This adapter joins a servo's serrated shaft to a flat connector plate, at the shoulders and neck of a robot kit, and passes 0.66 N m at peak without play. Above the servo's face, the shaft has 20 teeth, 6 mm over their tips and 5.4 mm at their roots, and ends at 3.4 mm, with an M3 thread in its end; the connector's face lies at 3.5 mm and has a 7.2 mm bore and four holes a quarter turn apart on a 12 mm circle, two neighbours with M2 threads behind them and the other two plain, 2.2 mm wide through a 1.4 mm deck. Everything below the connector turns inside a 16 mm hole in a fixed plate, and the M2 screws (heads 3.6 mm across, 0.8 high) can be driven only from the servo's side, before assembly; yearly need 6,000.

A disc of 15.8 mm fills the 16 mm hole with 0.1 mm to spare all round. It starts 0.3 mm above the servo's face, so it does not rub. I mould it in glass-filled nylon with a splined core pin, which gives the serration its fit without any cutting.

A 7.1 mm spigot stands in the connector's bore with 0.05 mm to spare all round; two pressed pins beside it centre the disc. The M3 screw's head bears on top of the spigot, over a 0.8 mm web that closes the serration.

Two M2 screws clamp the disc to the connector, and two moulded pins, 2.22 mm thick, are a light press in the two holes that have no thread behind them. The screws have 0.1 mm to spare all round in their holes, so once the clamping slips, the pins must bear the torque alone. They are neighbours, 8.5 mm apart, and the spigot is too loose to help them: 0.66 / 0.0085 = 78 N each. At half their 1.3 mm length that bends their roots with 47 MPa, against some 100 MPa for the damp nylon. A 0.2 mm chamfer at their ends leads them in, and they end 0.1 mm short of the deck's far side.

The pins' press is what keeps the joint free of play. To hold the peak by friction alone, at a coefficient of about 0.25, each screw, also 8.5 mm from the other, would have to keep a pull of 0.66 / (0.0085 x 0.25) = 310 N, and an M2 thread in the connector's nylon creeps and loses that. On loose pins of 2.1 mm, with 0.05 mm to spare all round, the connector would then rock about the middle between them by 0.05 / 4.25, about two thirds of a degree each way.

The screws come from below, so their heads lie in 1 mm deep recesses that run out through the rim. That keeps them clear of the servo's face.

CAD program (build123d, mm):

```python
"""Horn."""

import math
from build123d import *

DRAFT = 0.5
CLEAR_2 = 2.2
SINK_2 = 3.9
CLEAR_3 = 3.2
SPLINE_D, SPLINE_ROOT, SPLINE_TEETH, SPLINE_H = 6, 5.4, 20, 3.4
RUN = 0.1  # the spigot's play in the connector's bore, on the diameter
GRIP = 0.02  # the pins' light press in the connector's holes, on the diameter
BASE_DECK = 1.4
BASE_BORE = 7.2
HORN_PCD = 12  # the series' horn face: M2 on a 12 mm circle
HORN_OFF = HORN_PCD / 2 * math.cos(math.radians(45))
LUG_HOLES = [(-HORN_OFF, HORN_OFF), (HORN_OFF, HORN_OFF)]
WEB_HOLES = [(-HORN_OFF, -HORN_OFF), (HORN_OFF, -HORN_OFF)]
HUB_GAP = 0.3
HUB_SEAT = 4.2
HORN_R, HORN_T, HORN_SEAT = 7.9, 3.5, 1.3


def wall(sketch, z0, z1, draft=DRAFT, mode=Mode.ADD):
    """Extrudes a sketch from z0 to z1, narrowing by the mould's draft."""
    neutral = Plane((0, 0, z0), z_dir=(0, 0, z1 - z0))
    solids = [Solid.extrude(face.moved(Location((0, 0, z0))), (0, 0, z1 - z0)) for face in sketch.faces()]
    if draft:
        solids = [s.draft([f for f in s.faces() if abs(f.normal_at().Z) < 0.5], neutral, draft) for s in solids]
    add(solids, mode=mode)


def discs(points, d):
    with BuildSketch() as sketch:
        with Locations(*points):
            Circle(d / 2)
    return sketch.sketch


def bore(points, d, z0, z1):
    wall(discs(points, d), z0, z1, 0, Mode.SUBTRACT)


def boss(points, d, z0, z1):
    wall(discs(points, d), z0, z1, DRAFT if abs(z1 - z0) > 3 else 0)


def lugs(sketch, z0, z1, size=0.3):
    """Short pins without draft, with a lead-in all round their free end at z1."""
    solids = [Solid.extrude(face.moved(Location((0, 0, z0))), (0, 0, z1 - z0)) for face in sketch.faces()]
    add([s.chamfer(size, None, s.faces().sort_by(Axis.Z)[-1 if z1 > z0 else 0].edges()) for s in solids])


def polar(radius, degrees):
    return radius * math.cos(math.radians(degrees)), radius * math.sin(math.radians(degrees))


def spline():
    """The output shaft's serration; arms and horns push onto it without play."""
    half_pitch = 180 / SPLINE_TEETH
    with BuildSketch() as sketch:
        Polygon(*[polar((SPLINE_ROOT if k % 2 else SPLINE_D) / 2, k * half_pitch) for k in range(2 * SPLINE_TEETH)], align=None)
    return sketch.sketch


def spline_bore(mouth, floor):
    wall(spline(), mouth, floor, 0, Mode.SUBTRACT)
    add(Solid.make_cone(SPLINE_D / 2 + 0.15, SPLINE_ROOT / 2 - 0.05, 0.5, Plane((0, 0, mouth), z_dir=(0, 0, floor - mouth))), mode=Mode.SUBTRACT)


with BuildSketch() as recesses:
    for angle in (45, 135):
        with Locations(polar(HORN_PCD / 2 + 2, angle)):
            SlotCenterToCenter(4, SINK_2, rotation=angle)
with BuildPart() as horn:
    wall(discs([(0, 0)], 2 * HORN_R), HORN_T, HUB_GAP)
    boss([(0, 0)], BASE_BORE - RUN, HORN_T, HUB_SEAT)
    lugs(discs(WEB_HOLES, CLEAR_2 + GRIP), HORN_T, HORN_T + BASE_DECK - 0.1, 0.2)  # these carry the torque without play
    spline_bore(HUB_GAP, SPLINE_H)
    bore([(0, 0)], CLEAR_3, SPLINE_H, HUB_SEAT)
    bore(LUG_HOLES, CLEAR_2, HUB_GAP, HORN_T)
    wall(recesses.sketch, HUB_GAP, HORN_SEAT, 0, Mode.SUBTRACT)

result = horn.part
```
